When a robot backs into its charging dock, up to 10 mm off line, this part must lead the dock's 80 x 24 mm shoe onto two live contacts, 24 mm to each side of the middle, at up to 58 V and 18 A. Each contact has a hexagon head, 27 mm across flats, on a round seat 24 mm across and 0.7 mm high that keeps it clear of the radii in the floor's corners, and an M6 stem that passes forward through a 22 mm hole in a 4 mm steel backing and takes a nut there. Measured from the port's middle, M4 threads wait at ±35 mm across and ±37 mm up; the robot's skin has an opening of 116 x 60 mm, its inside 24 mm behind the backing; the shoe may push with 320 N, and 3,000 ports are needed a year.

The part insulates live metal, guides the shoe and takes knocks, so it is glass-filled nylon in a flame-retardant grade. Moulding gives funnel, bosses and flange in one shot.

The funnel's floor is 84 x 28 mm and its mouth 104 x 48 mm, so the shoe enters when it is up to 12 mm off and ends with 2 mm of play. The floor's height also leaves each hexagon head 0.5 mm above and below, so the heads cannot turn when the nuts are tightened.

The floor is only 2.5 mm thick, as it lies on the steel, which takes the push. Behind it, 13 mm bosses reach 7 mm forward. They carry the stems through the holes with about 4 mm of air to the steel, and put the nuts 3 mm beyond it. The room between funnel and outer skirt is cored from the back to keep the walls even. The body is 110 x 54 mm, 3 mm clear of the skin, and a thin flange above and below it takes the four screws.

The part in CadQuery (millimetres):

```python
"""Charge port. Z points to the rear, Y up, from the middle of its back."""

import cadquery as cq

CAST_DRAFT = 1.5
WALL_ROOT = 1.5
PORT_W = 110
PORT_H = 54
PORT_DEPTH = 22
PORT_WALL = 2.5
PORT_HOLLOW = 14.5
PORT_FLOOR, PORT_LEAD = (84, 28), 10  # the funnel widens by this to each side, at 30 degrees
CONTACT_Y = 24
CONTACT_BOSS_D = 13
CONTACT_BOSS = 7
PORT_SCREW, PORT_TAB = (35, 37), (45, 46)  # aside and up from the port's middle
CLEARANCE = {3: 3.4, 4: 4.5, 5: 5.5, 6: 6.6, 8: 9, 10: 11}  # ISO 273, medium
SIDES = (1, -1)


def oblong(width, height, radius):
    """A rectangle with rounded corners."""
    return cq.Sketch().rect(width, height).vertices().fillet(radius)


def drafted(sketch, z0, z1, draft=CAST_DRAFT):
    """A prism that narrows from the sketch at z0 toward z1."""
    return cq.Workplane("XY", origin=(0, 0, z0)).placeSketch(sketch).extrude(z1 - z0, taper=draft)


CONTACT_HOLES = [(side * CONTACT_Y, 0) for side in SIDES]


def port_funnel(wall=0):
    """The room that leads the charger's shoe in, grown by a wall; its foot keeps the contacts from turning."""
    width, height = PORT_FLOOR
    sections = [
        oblong(width + 2 * (grow + wall), height + 2 * (grow + wall), 4 + wall).moved(cq.Location((0, 0, z)))
        for z, grow in ((PORT_WALL - wall, -0.1), (2 * PORT_WALL, 0), (PORT_DEPTH, PORT_LEAD))
    ]
    return (
        cq.Workplane("XY")
        .placeSketch(*sections)
        .loft(ruled=True)
        .faces("<Z")
        .edges()
        .fillet(WALL_ROOT + wall)
    )


def port_hollow():
    """Cored out from the back, between funnel and skirt."""
    return (
        drafted(oblong(PORT_W - 2 * PORT_WALL, PORT_H - 2 * PORT_WALL, 5), -1, PORT_HOLLOW, 1)
        .cut(port_funnel(PORT_WALL))
        .faces(">Z")
        .edges()
        .fillet(PORT_WALL / 2)
    )


x, y = PORT_TAB
port = (
    drafted(oblong(PORT_W, PORT_H, 7), 0, PORT_DEPTH, 1)
    .union(drafted(oblong(2 * x, 2 * y, 5), 0, PORT_WALL, 1))
    .edges(cq.selectors.BoxSelector((-1, -PORT_H / 2, PORT_WALL - 0.1), (1, PORT_H / 2, PORT_WALL + 0.1)))
    .fillet(WALL_ROOT)
    .cut(port_funnel())
    .cut(port_hollow())
)

bosses = (
    cq.Workplane("XY", origin=(0, 0, -CONTACT_BOSS))
    .pushPoints(CONTACT_HOLES)
    .circle(CONTACT_BOSS_D / 2)
    .extrude(CONTACT_BOSS, taper=-CAST_DRAFT)
)
port = (
    port.union(bosses)
    .edges(cq.selectors.BoxSelector((-CONTACT_Y - 1, -1, -0.1), (CONTACT_Y + 1, 1, 0.1)))
    .fillet(WALL_ROOT)
)

contact_bores = (
    cq.Workplane("XY", origin=(0, 0, -CONTACT_BOSS))
    .pushPoints(CONTACT_HOLES)
    .circle(CLEARANCE[6] / 2)
    .extrude(CONTACT_BOSS + PORT_WALL)
)
screw_bores = (
    cq.Workplane("XY")
    .rarray(2 * PORT_SCREW[0], 2 * PORT_SCREW[1], 2, 2)
    .circle(5 / 2)
    .extrude(PORT_WALL)
)

result = port.cut(contact_bores).cut(screw_bores)
```
